- Two rods from the calf move a walking robot's foot. This part stands on the foot plate and gives them their lower pivot.
- Datum: ankle pitch pivot; x forward, z up.
- Foot plate: top face at z = −34, 10 mm thick. Screws can come from below.
- Rod ends: spherical bearings at x = −56, z = 22, y = ±34. The balls are 12 mm wide with a 10 mm bore, on one common 10 mm axle whose end screws clamp them inward.
- The rods tilt up to 19° on their balls. A shoulder of 12.5 mm diameter against the ball allows 23°.
- Peak load, with the toe fully lowered: 2,400 N along the outer rod and 2,800 N along the inner one, both the same way or one against the other.
- 40 a year, two in each robot.

With the rods opposed, the post is bent sideways by (2,400 + 2,800) × 0.034 = 177 N m, and that sets its width. The neck is 22 mm deep and 40 mm wide. Its section modulus is 22 × 40² / 6 = 5,870 mm³, so the stress is 30 MPa, low for 7075-T6.

It is milled from plate in two clampings. The foot widens to 33 mm and takes four M5 screws from below, 21 mm apart fore and aft and 24 mm across, in threads 12 mm deep.

The eye has an 11 mm radius round the reamed 10 mm bore. On each side a 12.5 mm sleeve runs on from the post's flank at y = 20 to y = 28, where the ball begins. It takes the clamping force and still lets the bearing's outer ring tilt.

The model, in build123d:

```python
"""Heel post."""

import math
from build123d import *

X, Y, Z = Vector(1, 0, 0), Vector(0, 1, 0), Vector(0, 0, 1)
ANKLE_Z = 81
TAPPED = {2: 4.5, 2.5: 5.2, 3: 8, 4: 10, 5: 12, 6: 14.5, 8: 17}  # depth of its blind hole
ROD_Y = 34
HEEL_EYE = (-56, 22)  # from the ankle pivot
BALL = (10, 22, 12, 18)
SPACER_D = 12.5
POST_HALF = 20
POST_SCREW_Y = 12
SOLE_T = 37
FOOT_PLATE_T = 10
CUT = Mode.SUBTRACT


def frame(origin, z, x=None):
    """A place whose z axis points along z."""
    return Plane(origin, x_dir=x, z_dir=z).location


def outline(nodes, grow=0):
    """The face inside a belt laid anticlockwise round circles (u, v, radius); a negative radius is a hollow, none a corner."""
    nodes = [(n[0], n[1], (n[2] if len(n) > 2 else 0) + grow) for n in nodes]
    runs = []
    for (u0, v0, r0), (u1, v1, r1) in zip(nodes, nodes[1:] + nodes[:1]):
        way = math.atan2(v1 - v0, u1 - u0) - math.asin((r1 - r0) / math.hypot(u1 - u0, v1 - v0))
        out = Vector(math.sin(way), -math.cos(way))
        runs.append((Vector(u0, v0) + out * r0, Vector(u1, v1) + out * r1))
    edges = []
    for (a, b), (c, _) in zip(runs, runs[1:] + runs[:1]):
        edges.append(Edge.make_line(a, b))
        if (c - b).length > 1e-6:
            edges.append(Edge.make_tangent_arc(b, b - a, c))
    return Face(Wire(edges))


def slab(shape, axis, a, b, mode=Mode.ADD, grow=0):
    """Extrudes an outline or a sketch from a to b along "x", "y" or "z"."""
    face = outline(shape, grow) if isinstance(shape, list) else shape
    plane, way = {"x": (Plane.YZ.offset(a), X), "y": (Plane.XZ.offset(-a), Y), "z": (Plane.XY.offset(a), Z)}[axis]
    return extrude(face.moved(plane.location), amount=abs(b - a), dir=way * math.copysign(1, b - a), mode=mode)


def post(places, diameter, z0, z1, mode=Mode.ADD):
    """A cylinder from z0 to z1 at each place."""
    with Locations(*[p * Pos(0, 0, (z0 + z1) / 2) for p in (places if isinstance(places, list) else [places])]):
        Cylinder(diameter / 2, abs(z1 - z0), mode=mode)


def holes(places, diameter, depth):
    post(places, diameter, -depth, 0, CUT)


def tapped(places, thread):
    holes(places, thread, TAPPED[thread])


PLATE_TOP = SOLE_T + FOOT_PLATE_T - ANKLE_Z


def post_screws(z):
    return [frame((HEEL_EYE[0] + x, y, z), -Z) for x in (-16, 5) for y in (-POST_SCREW_Y, POST_SCREW_Y)]


x, z = HEEL_EYE
with BuildPart() as stand:
    slab([(x - 22, PLATE_TOP), (x + 11, PLATE_TOP), (x, z, 11), (x - 21, PLATE_TOP + 26, -10), (x - 22, PLATE_TOP + 15)], "y", -POST_HALF, POST_HALF)
    axle, shoulder = frame((x, 0, z), Y), ROD_Y - BALL[2] / 2
    post(axle, SPACER_D, -shoulder, shoulder)
    post(axle, BALL[0], -shoulder, shoulder, CUT)
    tapped(post_screws(PLATE_TOP), 5)

result = stand.part
```
